Design the lowest digit ring of a pipette's mechanical counter, the one that shows the hundreds. A pinion moves it on by one digit, 36°, at each carry, and it drives nothing further.

All heights are above the counter's base, on which the ring turns. A fixed tube rises from the base through the ring: 10 mm in diameter at the foot, narrowing by 0.55° a side. The digits are centred at 9.6 mm, on a radius of about 7.7 mm, and the walls around leave a radius of 8.1 mm. The user's window shows everything from 1 mm upward. The tens ring stands on this one at 11.85 mm.

The pinion is PA6, module 0.7, with eight teeth and a 20° pressure angle. Its axis is 9.8 mm from the tube's, and its teeth start at 11 mm. Each carry turns it by two teeth.

The only load is the ring's own friction, which should stay low. It runs dry. Plan for 100,000 a year.

Two pinion teeth must give one digit, so the ring needs 2 x 10 = 20 teeth. At module 0.7 that also suits the axis distance: 0.7 x (20 + 8) / 2 = 9.8 mm.

Acetal runs dry with little friction and is an unlike partner for the PA6 pinion. The ring is injection moulded, with the core forming its bore.

The drum reaches from the base to 10.9 mm, just under the pinion. It sets the digit's height without a spacer and fills the lower part of the window, where the tube would otherwise show. Its long bore, with 0.125 mm of play a side and the tube's own taper, keeps it from tipping noticeably. Ten fine grooves mark the digits' places, but they are all alike and could not tell one hundred from two. So the numerals 0 to 9 are laser-marked on the drum before the ring is fitted, about 2 mm high and each on the same side of its groove, where the 2π x 7.7 / 10 = 4.8 mm from groove to groove leaves room. The acetal is a black, laser-markable grade, on which they come out light. The ring turns anticlockwise, seen from above, as the volume rises, so the numerals follow one another clockwise.

The teeth stand on top, 0.95 mm high, and overlap the pinion by 0.85 mm. Their tips stop at a radius of 7.4 mm. Full-height tips at 7.7 mm would run well past √(6.58² + 3.35²) = 7.4 mm, where the pinion's involute flanks end.

The part in build123d (millimetres):

```python
"""Hundreds ring.

The origin is at the middle of the digits, 9.6 mm above the base on which the ring turns; z, UNITS_Z, RINGS and TUBE_TOP count from 30 mm below that base.
"""

from math import acos, cos, pi, radians, sin, tan
from build123d import *

DRAFT = 0.55
PLAY = 0.25
UNITS_Z, RING_PITCH, DIGITS, DRUM_R, DRUM_H = 51.6, 6, 10, 7.7, 2.6
MODULE = 0.7
RING_TEETH = 20
BACKLASH = 0.11
LOCK_R = 7.4
GEAR_H = 0.95
BASE = 27
BASE_T = 3
TUBE_D = 10
TUBE_TOP = 53.2
RINGS = BASE + BASE_T
ROOT_R = MODULE * (RING_TEETH / 2 - 1.25)
BAND = RING_PITCH - DRUM_H
ON_BASE = (Align.CENTER, Align.CENTER, Align.MIN)


def lean(height):
    """What a drafted wall moves over this height."""
    return height * tan(radians(DRAFT))


def level(z):
    return Plane.XY.offset(z)


def profile(*points, plane=Plane.XZ):
    """A closed outline; on XZ, the half section of a round piece."""
    return plane * Face(Wire.make_polygon(points))


def tube_r(z):
    """The radius of the frame's tube, on which the rings turn."""
    return TUBE_D / 2 - lean(z - RINGS)


def tooth(count, tip):
    """One involute tooth of 20 degrees, pointing along x."""
    pitch = MODULE * count / 2
    base, root = pitch * cos(radians(20)), pitch - 1.4 * MODULE

    def flank(r, side):
        roll = acos(min(base / r, 1))
        half = (pi * MODULE / 2 - BACKLASH) / (2 * pitch) + tan(radians(20)) - radians(20) - tan(roll) + roll
        return r * cos(half), side * r * sin(half)

    with BuildSketch() as sketch:
        with BuildLine():
            for side in (1, -1):
                ThreePointArc(*(flank(r, side) for r in (base, (base + tip) / 2, tip)))
            Polyline(flank(base, 1), flank(root, 1), flank(root, -1), flank(base, -1))
            ThreePointArc(flank(tip, 1), (tip, 0), flank(tip, -1))
        make_face()
    return sketch.sketch.face()


def digit_ring(z, low, high, driven, carries, end_play=0):
    """A drum from low to high about its digits, which stand at height z: twenty teeth above it, locking disc and two carry teeth below."""
    step, top = 360 / RING_TEETH, DRUM_H / 2
    with BuildPart() as ring:
        revolve(profile((0, low), (DRUM_R, low), (DRUM_R - lean(high - low), high), (0, high)), Axis.Z)
        with BuildSketch(level(-top)):  # a tick for each digit, whose numeral is laser-marked beside it
            with PolarLocations(DRUM_R, DIGITS, start_angle=270):
                Circle(0.25)
        extrude(amount=high + top, mode=Mode.SUBTRACT)
        if driven:
            with BuildSketch(level(top)):
                Circle(ROOT_R)
                with PolarLocations(0, RING_TEETH, start_angle=step / 2):
                    add(tooth(RING_TEETH, LOCK_R))
            extrude(amount=GEAR_H)
        if carries:
            with BuildSketch(level(-top)):
                Circle(LOCK_R)
                Polygon((0, 0), *((10, 10 * tan(radians(k * step))) for k in (0.5, 1.5)), align=None, mode=Mode.SUBTRACT)
            extrude(amount=-GEAR_H)
            with BuildSketch(level(-top)):
                with PolarLocations(0, 2, start_angle=step / 2, angular_range=2 * step):
                    add(tooth(RING_TEETH, LOCK_R))
            extrude(amount=GEAR_H - BAND + 0.2)
            with Locations((0, 0, GEAR_H - BAND - top + end_play)):
                Cylinder(ROOT_R, BAND - GEAR_H - end_play, align=ON_BASE)
        bore = [(tube_r(z + h) + PLAY / 2, h) for h in (-12, TUBE_TOP - z)]
        revolve(profile((0, bore[0][1]), *bore, (0, bore[1][1])), Axis.Z, mode=Mode.SUBTRACT)
    return ring.part


z = UNITS_Z - 2 * RING_PITCH

result = digit_ring(z, RINGS - z, DRUM_H / 2, driven=True, carries=False)
```
